A stepper motor needs an end piece that centres the rotor's rear bearing and carries the encoder. Datum: its joint face with the housing; x across, y up.

- Housing: 86 mm square outside, with flats 55 mm wide and corners stepped in to 32.5 mm from the axis, clear of the M6 mounting screws; a seat 81.5 mm across and 2.2 mm deep, and a 3 mm clocking pin at (17.5, −40).
- Bearing 35 x 11 mm, from 7.5 mm ahead of the datum to 3.5 mm behind. It slides under a 60 N wave washer that needs 1.7 mm behind it. Radial load up to 550 N; the rotor's air gap is 0.1 mm.
- Four M4 tie screws, 2.4 kN each, end here at (23, 38) and its quarter turns.
- The encoder board seats 11 mm behind the datum. Its slot is 20.1 mm wide with a round end on the axis, and three M3 screws stand at 30 mm radius, at 55, 205 and 305°.
- The cover has a 78 mm bore, a wire notch 14 mm wide at x = −8, and M3 screws at (−23, 38) and its quarter turns. It must fit one way only.
- A motor plug 12.8 mm wide comes down at x = 4. With its latch it reaches from 2 mm ahead of the datum to 3.9 mm behind.
- A 12 mm shaft passes through. Its encoder hub, 18 mm across, turns from 13 mm behind the datum.
- The winding's connection board lies 2.9 mm ahead of the datum; the bearing's boss passes through its 45 mm hole.

Boss, ribs, posts and notch all face along the axis, so one two-part die forms them. The piece is A380, turned only where it centres or seats something.

- The spigot is 81.48 mm and is turned in one chucking with the 35.01 mm bearing seat. Their error eats straight into a 0.1 mm air gap.
- The boss is 43 mm across, about 4 mm of wall round the bearing. The seat runs 1.7 mm past the bearing to make room for the washer.
- A 3 mm web closes the back, with four ribs 2.5 mm thick.
- A pilot 20 mm across and 1.5 mm long, turned from the same spigot, centres the encoder board. Three posts 3 mm high carry it.
- A low ring of 77.6 mm locates the cover. Its 13 mm lug enters the cover's wire notch, so the cover seats one way only.
- The plug's notch tapers by 3° a side and is still about 16 mm wide at its floor.
- The tie screws' holes are countersunk to lead them into the thread.

The part in CadQuery (millimetres):

```python
"""Rear bell. z = 0 is the joint face with the housing, and z runs ahead, toward the rotor.

Names that end in _AT are stations from the motor's front mounting face, 155 mm ahead of the joint face.
"""

import math
import cadquery as cq

FRAME = 86
HALF = FRAME / 2
SIDE = 27.5  # half the width of a flat side
STEP = 32.5  # the step in each corner leaves room for an M6 socket head
STEP_CHAMFER = 3
SIDE_R = 2
STEP_R = 1.5
ROOT_R = 0.8
REAR_BELL_AT = -155
COVER_AT = -163
DRAFT = 1  # outer walls of castings and mouldings
CORE_DRAFT = 2  # inner walls of castings
PIN_DRAFT = 3  # cored pockets
CAST_R = 1  # inside corners of castings
LEAD_IN = 0.5
DRILL_POINT = 0.3  # of a drill's diameter
SPIGOT_L = 2  # both bells' spigots centre the rotor in its air gap
SPIGOT_PLAY = 0.02  # midway between its limits
SPIGOT_EDGE = 0.3
BELL_ROOM_D = 78.5
DOWEL_PLACE = (17.5, -40)  # a spring pin in each end of the housing clocks its bell
DOWEL_HOLE = 3.2
DOWEL_HOLE_DEEP = 4
RIB_T = 2.5
RIB_ROOT_R = 0.8
RIBS = 4
TIE_X = 23
TIE_Y = 38
TIE_D = 4
TIE_SINK = 5  # leads the screw into the rear bell's thread
BELL_SEAT_D = 81.5
REAR_BELL_T = REAR_BELL_AT - COVER_AT
REAR_WEB = 3
REAR_HOLE_D = 16
REAR_RIB_H = 4
COVER_SPIGOT_D = 77.6
COVER_SPIGOT_W = 2
COVER_SPIGOT_L = 1.5
COVER_LUG_W = 13  # enters the cover's wire notch, so that the cover seats one way only
COVER_LUG_Y = 42
LEAD_NOTCH_X = 4
LEAD_NOTCH_W = 17
LEAD_NOTCH_Y = 29
BOARD_PILOT_D = 20  # turned true to the bearing seat; it centres the encoder board
BOARD_PILOT_L = 1.5
BOARD_COLLAR_D = 21
POST_D = 7  # carries the encoder board
POST_H = 3
POST_R = 30
POST_ANGLES = (55, 205, 305)
SCREW_D = 3
BEARING_OD = 35
BEARING_W = 11
BOSS_D = 43
SEAT_H6 = 0.01  # the rear outer ring slides under its preload
REAR_BEARING_AT = -158.5
WAVE_ROOM = 1.7
CABLE_Y = 8
TIE_PLACES = [(TIE_X, TIE_Y), (-TIE_Y, TIE_X), (-TIE_X, -TIE_Y), (TIE_Y, -TIE_X)]
COVER_SCREW_PLACES = [(-x, y) for x, y in TIE_PLACES]
POST_PLACES = [(POST_R * math.cos(math.radians(angle)), POST_R * math.sin(math.radians(angle))) for angle in POST_ANGLES]


def lean(height, angle):
    """How far a drafted wall leans over its height."""
    return abs(height) * math.tan(math.radians(angle))


def drafted(sketch, start, end, angle):
    """The sketch at z = start, narrowing by the draft angle up or down to z = end."""
    solid = cq.Workplane("XY").placeSketch(sketch).extrude(abs(end - start), taper=angle)
    if end < start:
        solid = solid.mirror("XY")
    return solid.translate((0, 0, start))


def section(corners):
    """A face through corners (x, y) or (x, y, radius)."""
    points = [corner[:2] for corner in corners]
    face = cq.Sketch().polygon([*points, points[0]])
    for x, y, radius in [corner for corner in corners if len(corner) > 2]:
        face = face.reset().vertices(cq.NearestToPointSelector((x, y, 0))).fillet(radius)
    return face.reset()


def turned(corners):
    """A round piece, from its half section's corners (radius, z)."""
    return cq.Workplane("XZ").placeSketch(section(corners)).revolve(360, (0, 0, 0), (0, 1, 0))


def body_corners():
    """The body's outline: four flat sides with a step in each corner."""
    quarter = [(HALF, SIDE, SIDE_R), (STEP, SIDE, ROOT_R), (STEP, STEP - STEP_CHAMFER, STEP_R), (STEP - STEP_CHAMFER, STEP, STEP_R), (SIDE, STEP, ROOT_R), (SIDE, HALF, SIDE_R)]
    corners = []
    for _ in range(4):
        corners += quarter
        quarter = [(-y, x, radius) for x, y, radius in quarter]
    return corners


def bell_room(mouth, floor):
    """The ring-shaped room round a bell's bearing boss."""
    slope = lean(floor - mouth, CORE_DRAFT)
    return turned([(BOSS_D / 2, mouth), (BELL_ROOM_D / 2, mouth), (BELL_ROOM_D / 2 - slope, floor, CAST_R), (BOSS_D / 2 + slope, floor, CAST_R)])


seat_r, back = (BEARING_OD + SEAT_H6) / 2, -REAR_BELL_T
floor = back + REAR_WEB
boss_end = REAR_BEARING_AT + BEARING_W + LEAD_IN - REAR_BELL_AT
washer_seat = REAR_BEARING_AT - WAVE_ROOM - REAR_BELL_AT


def at_rib_root(edge):
    """Whether the edge is where a rib meets the room's floor or walls."""
    x, y, z = edge.Center().toTuple()
    in_room = BOSS_D / 2 < math.hypot(x, y) < BELL_ROOM_D / 2 and floor - 0.01 < z < floor + REAR_RIB_H + 0.01
    on_rib = abs(abs(x) - abs(y)) < RIB_T
    rib_top = edge.geomType() == "LINE" and z > floor + REAR_RIB_H / 2
    return in_room and on_rib and not rib_top


bell = drafted(section(body_corners()), 0, back, DRAFT)

# spigot, ribbed room and bearing boss
spigot_r = (BELL_SEAT_D - SPIGOT_PLAY) / 2
spigot = turned([(0, 0), (spigot_r, 0), (spigot_r, SPIGOT_L - SPIGOT_EDGE), (spigot_r - SPIGOT_EDGE, SPIGOT_L), (0, SPIGOT_L)])
boss = drafted(cq.Sketch().circle(BOSS_D / 2), SPIGOT_L, boss_end, CORE_DRAFT)
ribs = (
    cq.Workplane("XY", origin=(0, 0, floor - CAST_R))
    .polarArray((BOSS_D + BELL_ROOM_D) / 4, 45, 360, RIBS)
    .rect((BELL_ROOM_D - BOSS_D) / 2 + RIB_T, RIB_T)
    .extrude(CAST_R + REAR_RIB_H, taper=CORE_DRAFT)
)
bell = bell.union(spigot).cut(bell_room(SPIGOT_L, floor)).union(boss).union(ribs)
bell = bell.edges().filter(at_rib_root).fillet(RIB_ROOT_R)

# at the back, the collar with the encoder board's pilot; the bore runs through both
pilot_r, collar_root = BOARD_PILOT_D / 2, back - POST_H
collar_end = collar_root - BOARD_PILOT_L
collar = turned([(0, collar_end), (pilot_r - SPIGOT_EDGE, collar_end), (pilot_r, collar_end + SPIGOT_EDGE), (pilot_r, collar_root),
                 (BOARD_COLLAR_D / 2, collar_root), (BOARD_COLLAR_D / 2 + lean(POST_H, PIN_DRAFT), back), (0, back)])
bore = turned([(0, boss_end), (seat_r + LEAD_IN, boss_end), (seat_r, boss_end - LEAD_IN), (seat_r, washer_seat),
               (REAR_HOLE_D / 2, washer_seat), (REAR_HOLE_D / 2, collar_end), (0, collar_end)])
bell = bell.union(collar).cut(bore)

# notch for the motor plug
notch = cq.Sketch().push([(LEAD_NOTCH_X, HALF)]).rect(LEAD_NOTCH_W, 2 * (HALF - LEAD_NOTCH_Y)).reset()
bell = bell.cut(drafted(notch, SPIGOT_L + 1, REAR_WEB - REAR_BELL_T, PIN_DRAFT))

# the cover's spigot with its lug, and the encoder board's posts
slope, inner = lean(COVER_SPIGOT_L, 10), COVER_SPIGOT_D / 2 - COVER_SPIGOT_W
cover_spigot = turned([(inner, back), (COVER_SPIGOT_D / 2, back), (COVER_SPIGOT_D / 2 - slope, back - COVER_SPIGOT_L), (inner + slope, back - COVER_SPIGOT_L)])
lug_h = COVER_LUG_Y - inner + COVER_SPIGOT_W
lug = (
    cq.Sketch()
    .push([(-CABLE_Y, COVER_LUG_Y - lug_h / 2)])
    .rect(COVER_LUG_W, lug_h)
    .reset()
    .vertices()
    .fillet(CAST_R)
    .reset()
    .circle(inner + COVER_SPIGOT_W / 2, mode="s")
)
posts = cq.Sketch().push(POST_PLACES).circle(POST_D / 2).reset()
bell = (
    bell.union(cover_spigot)
    .union(drafted(lug, back, back - COVER_SPIGOT_L, PIN_DRAFT))
    .union(drafted(posts, back, back - POST_H, PIN_DRAFT))
)

# the clocking pin's hole, and tapped holes
dowel_hole = turned([(0, 0), (DOWEL_HOLE / 2, 0), (DOWEL_HOLE / 2, -DOWEL_HOLE_DEEP), (0, -DOWEL_HOLE_DEEP - DRILL_POINT * DOWEL_HOLE)])
bell = bell.cut(dowel_hole.translate((*DOWEL_PLACE, 0)))
bell = bell.pushPoints(TIE_PLACES).cskHole(TIE_D, TIE_SINK, 90)
bell = bell.pushPoints(COVER_SCREW_PLACES + POST_PLACES).hole(SCREW_D)

result = bell
```
